Background: raised walkways run along both sides of a long machine. Each needs a continuous top rail, 33,290 long.

Requirements:
- Posts stand every 2,100 at most. Their inner faces are the datum; the rail is welded against them, its top level with theirs.
- Upright bars, 16 square, stand inside the posts with their middles 12 from the datum. They end in bends whose tops lie 22 below the rail's top; the rail should hide these and be welded to them.
- People lean on it: 300 N a metre, sideways.
- It must be comfortable to grip and hold no water.
- Stock comes in 12 m lengths; pieces are joined on site.
- 120 runs a year.

An open channel does what a tube cannot: turned with its opening down, it swallows the tops of the upright bars' bends and drains by itself. It is S235 channel, 40 x 40 x 4.

Inside there are 32 between the legs, and the bars, whose outer faces lie 4 from the posts, touch the outer leg, where they are welded. Their tops end 18 under the rail's back.

Leaning people bend a bay with 0.3 N/mm x 2,100² / 8 = 165 N m, about 29 MPa, and push it out 3 mm. The size is therefore set by hand and bars, not by strength.

A third of the run, 11,097, fits a 12 m length with little waste, so three equal pieces need one saw stop, and each side has two site joints. These fall between posts, one close to the middle of a bay, so they must be welded through and ground smooth. Paint follows welding.

The part in build123d (millimetres):

```python
"""Handrail, open below. Its top lies on z = 0 and its middle on x = 0: the posts' inner faces stand at x = 20, or at x = -20 on the machine's other side."""

from build123d import *

DOOR_PITCH, DOORS = 720, 44
BODY_L = DOOR_PITCH * DOORS
TREAD_T = 4
WALK_START, WALK_SECTIONS = -35, 4
WALK_L = (BODY_L - 2 * WALK_START) / WALK_SECTIONS
HANDRAIL = 40
LANDING_Y = -1575
LANDING_L = WALK_START - LANDING_Y
HANDRAIL_SECTIONS = 3
HANDRAIL_L = (LANDING_L + WALK_SECTIONS * WALK_L) / HANDRAIL_SECTIONS
CUT = Mode.SUBTRACT
ALONG_Y = Plane.XZ


def rolled_channel(plane, width, height, wall, length):
    """Its back lies on the plane's x axis."""
    with BuildPart() as channel:
        with BuildSketch(plane):
            Rectangle(width, height, align=(Align.CENTER, Align.MIN))
            with Locations((0, wall)):
                Rectangle(width - 2 * wall, height, align=(Align.CENTER, Align.MIN), mode=CUT)
        extrude(amount=length / 2, both=True)
    return channel.part


length = HANDRAIL_L

result = rolled_channel(ALONG_Y.reverse(), HANDRAIL, HANDRAIL, TREAD_T, length)
```
